This gear turns the crankshaft that raises a 600 kg rack. It sees 201 Nm at the worst point of each lift and turns only 139° back and forth.

It meshes with an 18-tooth pinion of module 2.5 and 20° at a centre distance of 85 mm. Along the shaft, count from the gear side of a 12 mm motor plate: the pinion's teeth run from 1 to 27 mm, and a bearing cheek stands at 29. The shaft is 30 mm, with a keyseat 8 wide and 4 deep for a key 7 high. It passes through a 50 mm hole in the plate and is free for 40 mm back from that same face.

The gear also carries the lift's end stop: a hardened 12 x 35 mm pin, 40 mm from the axis and 60° anticlockwise of the key, seen from the plate. It must reach 10 mm into a slot in the plate. Greased, indoors, 500 a year.

The centre distance fixes 50 teeth: 2.5 × (50 + 18) / 2 = 85 mm. They are 24 mm wide, which leaves 1 mm to the plate and room for a circlip before the cheek. The tooth force is 201 / 0.0625 = 3.2 kN, always on the same part of the rim. So I use 42CrMo4, hobbed, with induction-hardened teeth.

The key decides the hub. At the shaft's surface the force is 201 / 0.015 = 13.4 kN. A key within the 24 mm of the teeth would have about 12 mm of straight flank and see some 370 MPa. A 46 mm hub therefore reaches through the plate's hole, 60 mm long in all. It takes a 56 mm key, whose 48 mm of flank bear 3 mm deep at 93 MPa.

The stop pin is pressed into a ground hole and stands 11 mm out, 10 of them in the plate. Five 22 mm holes elsewhere in the web save 0.36 kg.

The part in CadQuery (millimetres):

```python
"""Lift gear. z = 0 is the face toward the cheek, 25 mm from the motor plate's gear side; z points toward the plate."""

import math
import cadquery as cq

SHAFT_D = 30
MODULE = 2.5
GEAR_TEETH = 50
BACKLASH = 0.1
GEAR_W = 24
GEAR_HUB_D = 46
GEAR_L = 60
KEYS = {16: (5, 5, 25, 3), 20: (6, 6, 32, 3.5), 30: (8, 7, 56, 4)}  # DIN 6885 by shaft: width, height, length, depth in the shaft; 65, 115 and 94 MPa at the rated loads
STOP_PIN = (12, 35)
STOP_PIN_R = 40
STOP_PIN_ANGLE = 240
PRESS = 0.03


def polar(r, degrees):
    return r * math.cos(math.radians(degrees)), r * math.sin(math.radians(degrees))


def keyed_bore(d, length):
    """A hub's bore with its DIN 6885 keyway toward -x."""
    width, height, _, depth = KEYS[d]
    reach = d / 2 - depth + height + 0.3
    keyway = cq.Workplane("XY").box(reach, width, length, centered=(False, True, False)).translate((-reach, 0, 0))
    return cq.Workplane("XY").circle(d / 2).extrude(length).union(keyway)


def toothed(teeth):
    """An involute spur outline of 20 degrees, with a tooth on +x."""
    pitch = MODULE * teeth / 2
    base, root, tip = pitch * math.cos(math.radians(20)), pitch - 1.25 * MODULE, pitch + MODULE

    def involute(r):
        a = math.acos(base / r)
        return math.tan(a) - a

    def half(r):
        return math.degrees((math.pi * MODULE / 2 - BACKLASH) / (2 * pitch) + involute(pitch) - involute(r))

    middle = (root + tip) / 2
    outline = cq.Workplane("XY").moveTo(*polar(root, -half(root)))
    for k in range(teeth):
        a = k * 360 / teeth
        outline = (
            outline
            .threePointArc(polar(middle, a - half(middle)), polar(tip, a - half(tip)))
            .threePointArc(polar(tip, a), polar(tip, a + half(tip)))
            .threePointArc(polar(middle, a + half(middle)), polar(root, a + half(root)))
            .threePointArc(polar(root, a + 180 / teeth), polar(root, a + 360 / teeth - half(root)))
        )
    return outline.close()


GEAR_HOLE, GEAR_HOLES = 22, [polar(39, a) for a in range(0, 360, 60) if a != STOP_PIN_ANGLE]
STOP_PIN_AT = polar(STOP_PIN_R, STOP_PIN_ANGLE)

gear = (
    toothed(GEAR_TEETH)
    .extrude(GEAR_W)
    .union(cq.Workplane("XY").circle(GEAR_HUB_D / 2).extrude(GEAR_L))
    .cut(keyed_bore(SHAFT_D, GEAR_L))
    .cut(cq.Workplane("XY").pushPoints(GEAR_HOLES).circle(GEAR_HOLE / 2).extrude(GEAR_W))
    .cut(cq.Workplane("XY").pushPoints([STOP_PIN_AT]).circle((STOP_PIN[0] - PRESS) / 2).extrude(GEAR_W))
)

result = gear
```
